- Two of these, one each side, carry the trunnions of a small tilt cylinder beside a tool head. 24 a year.
- Datum: the trunnion axis; x outward from the head, y roughly along the cylinder at mid-travel.
- The head's flat steel cheek lies at x = −102.
- Each trunnion turns in a bearing block 25 mm thick. The block's nose is 55.7 mm wide, with a half-round end centred on the axis, and slides in along x.
- The block's ears seat at x = 4 and are held by two M10 × 55 screws at y = ±41; the ears are 35 mm thick.
- Load per bracket: 21 kN, 27 kN at peak, mainly along y. The cylinder leans up to 22 degrees as it works.
- The block must come out with the cylinder, without disturbing its bush.

The push runs mainly along y, so the bracket takes it on the walls of a slot, and the screws only keep the block in. At the greatest lean about 8 kN pulls outward, 4 kN on each screw.

The piece is 25 mm S355 plate, laser cut and welded by its edge to the cheek; its thickness matches the block. The slot is 56 mm wide with a round bottom, which leaves 0.15 mm each side of the nose. A laser strays by more than that through 25 mm of steel, so it leaves 2 mm of metal in the slot and on the ears' seats at x = 4, and both are milled to size in one clamping.

A width of 104 mm leaves walls of 24 mm beside the slot, enough to hold an M10 thread at y = ±41 with 6 mm outside it. The threads are 24 mm deep, for the 20 mm of screw that passes the ears.

At the cheek, bending at peak is 27,000 × 102 / (25 × 104² / 6) = 61 MPa.

CAD program (OpenSCAD, mm):

```openscad
// Trunnion bracket.

$fn = 192;

PITCH = 1.5;  // M10, ISO 261 coarse
HINGE_T = 25;
HEAD_IN = 98;
HEAD_CHEEK = 20;
TILT_TRUNNION = [220, 152];

HEAD_OUT = HEAD_IN + HEAD_CHEEK;
BRACKET_HALF = 52;
BRACKET_SLOT = 28;
BRACKET_RISE = 4;
CAP_BOLTS = [for (y = [-41, 41]) [y, HINGE_T / 2]];

eps = 0.01;

module slab(x0, x1, y0, y1, z0, z1) {
    translate([x0, y0, z0])
        cube([x1 - x0, y1 - y0, z1 - z0]);
}

// Blind threads below a plane, with their tap drill three pitches deeper.
module tapped(size, depth) {
    translate([0, 0, -depth])
        cylinder(d = size, h = depth + eps);
    translate([0, 0, -depth - 3 * PITCH])
        cylinder(d = size - PITCH, h = depth + 3 * PITCH);
}

difference() {
    slab(HEAD_OUT - TILT_TRUNNION[0], BRACKET_RISE, -BRACKET_HALF, BRACKET_HALF, 0, HINGE_T);

    translate([0, 0, -eps])
        linear_extrude(HINGE_T + 2 * eps)
            hull()
                for (x = [0, BRACKET_SLOT])
                    translate([x, 0])
                        circle(r = BRACKET_SLOT);

    for (p = CAP_BOLTS)
        translate([BRACKET_RISE, p[0], p[1]])
            rotate([0, 90, 0])
                tapped(10, 24);
}
```
